The forearm of a robot is a plain aluminium tube. This part closes its outer end and connects it to the wrist's housing. Lengths are from the end face of that housing, toward the tube.

- Wrist housing: bore 88 mm, 14 mm deep. Six M4 radial screws and one 5 mm radial dowel come through its wall, 6.5 mm inside the face. The screws are 60° apart, one of them in line with the tube's cross pin; seen from the tube, the dowel is 75° clockwise from that pin.
- A rubber band on the housing spans a 1 mm gap and needs a 98 mm round land, 4 mm wide, beyond it.
- Tube: 100 mm outside, 92 mm raw bore; it starts at 5 mm. A 4 mm cross pin sits 15 mm from its end.
- Cables with plugs pass through; keep at least 70 mm open.
- Load: 115 N m, in bending or twist.
- Outdoors, painted arm.
- 40 a year.

Everything here is round and on one axis, so the ring is turned from 6061 in three steps.

The wrist end is a spigot of 87.88 mm, a slip fit in the 88 mm bore. Its wall is 8 mm, because the six M4 screws find their threads in it. That leaves a 72 mm opening for the cables.

The collar, 98 mm across and 4 mm wide, is the band's land and also the stop for the tube.

The tube end is 91.7 mm across and 30 mm long, bonded into the raw bore, with 0.3 mm on the diameter for the adhesive, so that the tube needs no machining inside. Twisted with 115 N m, the bond sees 115,000 / (π × 91.7 × 30 × 45.9) = 0.3 MPa. The cross pin clocks the ring while the adhesive sets. Here the wall is only 4 mm, like the tube's own, and a cone joins the two bores.

The part in FreeCAD (millimetres):

```python
"""Forearm end ring."""

import FreeCAD as App
import Part
from FreeCAD import Vector
import math

SLIP = 0.12  # pilots and spigots of the arm, off the shaft
LEAD = 0.5  # lead-in chamfer
EDGE = 0.3  # broken edge
SEAM = 1  # fixed gap between the wrist housing's face and the collar
LAND = 4
BAND_WALL = 2

# The small joint's mouth
SMALL_D, SMALL_HUB_D, SMALL_BAND = 102, 88, 13
SEAM_M, SEAM_SCREWS = 4, 6
SEAM_DOWEL_D, SEAM_DOWEL_ANGLE = 5, 15

FOREARM_D, FOREARM_WALL = 100, 4
FOREARM_SPIGOT, FOREARM_LAP, LAP_DOWEL = FOREARM_D - 2 * FOREARM_WALL - 0.3, 30, 4  # laps bonded in the tube's raw bore, each clocked by a cross dowel
END_RING_COLLAR = SEAM + LAND


def drill(places, d, depth):
    """Cutters for radial holes; each place is an angle round the ring, a radius and a height."""
    cutters = []
    for angle, radius, z in places:
        a = math.radians(angle)
        outward = Vector(math.cos(a), math.sin(a), 0)
        start = outward * (radius + LEAD) + Vector(0, 0, z)
        cutters.append(Part.makeCylinder(d / 2, depth + LEAD, start, outward * -1))
    return cutters


def chamfered(points):
    """An outline whose corners (u, v, size) are broken."""
    out = []
    for before, here, after in zip(points[-1:] + points[:-1], points, points[1:] + points[:1]):
        if len(here) == 2:
            out.append(here)
            continue
        for other in (before, after):
            share = here[2] / math.hypot(other[0] - here[0], other[1] - here[1])
            out.append((here[0] + (other[0] - here[0]) * share, here[1] + (other[1] - here[1]) * share))
    return out


def half_section(points):
    """The face (radius, z) that a round part is revolved from."""
    outline = [Vector(r, 0, z) for r, z in chamfered(points)]
    return Part.Face(Part.makePolygon(outline + outline[:1]))


def spokes(d, count, z):
    """Places round a cylinder, facing outward."""
    return [(360 * (k + 0.5) / count, d / 2, z) for k in range(count)]


def spigot_holes(z, wall):
    """The radial threads and the dowel hole of a spigot whose mouth ends at z; they go through the wall."""
    d, middle = SMALL_HUB_D - SLIP, z - SMALL_BAND / 2
    return (drill(spokes(d, SEAM_SCREWS, middle), SEAM_M, wall + 0.5)
            + drill([(SEAM_DOWEL_ANGLE, d / 2, middle)], SEAM_DOWEL_D, wall + 0.5))


def end_ring_section():
    """In the frame of the wrist housing's mouth; the collar is the land for its band."""
    spigot, land, seat, depth = (SMALL_HUB_D - SLIP) / 2, SMALL_D / 2 - BAND_WALL, FOREARM_SPIGOT / 2, SMALL_BAND + 1
    top = END_RING_COLLAR + FOREARM_LAP
    return [(spigot - 8, -depth, 1), (spigot, -depth, LEAD), (spigot, SEAM), (land, SEAM, EDGE), (land, END_RING_COLLAR), (seat, END_RING_COLLAR),
            (seat, top, 1), (seat - 4, top, LEAD), (seat - 4, 8), (spigot - 8, 2)]


def end_ring_holes():
    lap_place = (90, FOREARM_SPIGOT / 2, END_RING_COLLAR + FOREARM_LAP / 2)
    return spigot_holes(0, 8) + drill([lap_place], LAP_DOWEL, 4.5)


ring = half_section(end_ring_section()).revolve(Vector(0, 0, 0), Vector(0, 0, 1), 360)
result = ring.cut(end_ring_holes())
Part.show(result)
```
